Two of these, one at each side of a drone's gimbal drum, support the rubber dampers on which gimbal and camera hang, so 200 are needed a year. From the drum's axis, with angles from the middle of the part, four dampers stand at 74 mm radius, at 37 and 52 degrees each way; they snap into 9 mm holes in 2 mm sheet, and each takes 16 N in a hard landing. The drum is 177 mm inside and has threaded M3 seats at 76 mm radius, at 25 and 63 degrees each way; the hanging gimbal sways between the two parts, with a flat face 28.5 mm from the axis and a servo and a sensor that reach to 61 mm, and a 6 mm cable sleeve has to be tied up near 44 degrees on one side.

Everything lies in one plane and the dampers ask for 2 mm sheet, so this is a laser-cut plate. I choose 6061-T6, tumbled and anodised.

The shape is part of a ring. Its outer radius of 87.5 mm leaves 1 mm to the drum. The inner radius of 62 mm leaves only 1 mm to the sensor, which a hard sway may use up, and a straight edge 30.8 mm from the axis clears the gimbal's flat face by 2.3 mm.

Each damper sits about 16 mm from a screw. Its 16 N gives 260 N mm on a strip 25.5 mm wide less the 9 mm hole, or about 24 MPa, so 2 mm is enough. Two curved windows lighten the middle, where nothing is fixed. A slot 3.5 mm long and 2.5 mm wide at 44.5 degrees passes a cable tie, which holds the sleeve under the plate's inner edge. The outline's corners are rounded to 2 mm. One shape serves both sides, turned by half a turn.

CAD program (CadQuery, mm):

```python
"""Damper shelf."""

import math
import cadquery as cq

SHEET = 2
M3_CLEAR = 3.4
DRUM_D = 182
DRUM_WALL = 2.5
DAMPER_R = 74
DAMPER_NECK = 9
DAMPER_ANGLES, SHELF_ANGLES, SHELF_R, SHELF_IN = (37, 52, -37, -52), (25, 63, -25, -63), 76, 62
LOOM_D = 6
STRAP = (2.5, 1)
STRAP_ANGLE = -44.5
CARRIAGE_GAP = 53


def polar(r, degrees):
    return r * math.cos(math.radians(degrees)), r * math.sin(math.radians(degrees))


SIDES = (-1, 1)
DAMPERS = [polar(DAMPER_R, a) for a in DAMPER_ANGLES]
SHELF_SCREWS = [polar(SHELF_R, a) for a in SHELF_ANGLES]


def fan(r0, r1, a0, a1):
    """A sector of a ring."""
    middle = (a0 + a1) / 2
    return (
        cq.Workplane("XY")
        .moveTo(*polar(r0, a0))
        .lineTo(*polar(r1, a0))
        .threePointArc(polar(r1, middle), polar(r1, a1))
        .lineTo(*polar(r0, a1))
        .threePointArc(polar(r0, middle), polar(r0, a0))
        .close()
        .extrude(SHEET)
    )


outer, edge = DRUM_D / 2 - DRUM_WALL - 1, CARRIAGE_GAP / 2 + SHEET + 2.3
y_in, y_out = math.sqrt(SHELF_IN**2 - edge**2), math.sqrt(outer**2 - edge**2)

shelf = (
    cq.Workplane("XY")
    .moveTo(edge, -y_in)
    .lineTo(edge, -y_out)
    .threePointArc((outer, 0), (edge, y_out))
    .lineTo(edge, y_in)
    .threePointArc((SHELF_IN, 0), (edge, -y_in))
    .close()
    .extrude(SHEET)
    .edges("|Z")
    .fillet(2)
)

holes = (
    cq.Workplane("XY")
    .pushPoints(DAMPERS)
    .circle(DAMPER_NECK / 2)
    .extrude(SHEET)
    .pushPoints(SHELF_SCREWS)
    .circle(M3_CLEAR / 2)
    .extrude(SHEET)
)
shelf = shelf.cut(holes)

for side in SIDES:
    window = fan(69, 81, *sorted((side * 2.5, side * 18)))
    shelf = shelf.cut(window.edges("|Z").fillet(3))

# the cable tie's slot
slot = (
    cq.Workplane("XY")
    .box(STRAP[1] + 1.5, STRAP[0] + 1, SHEET, centered=(False, True, False))
    .translate((SHELF_IN + LOOM_D - 0.1, 0, 0))
    .rotate((0, 0, 0), (0, 0, 1), STRAP_ANGLE)
)

result = shelf.cut(slot)
```
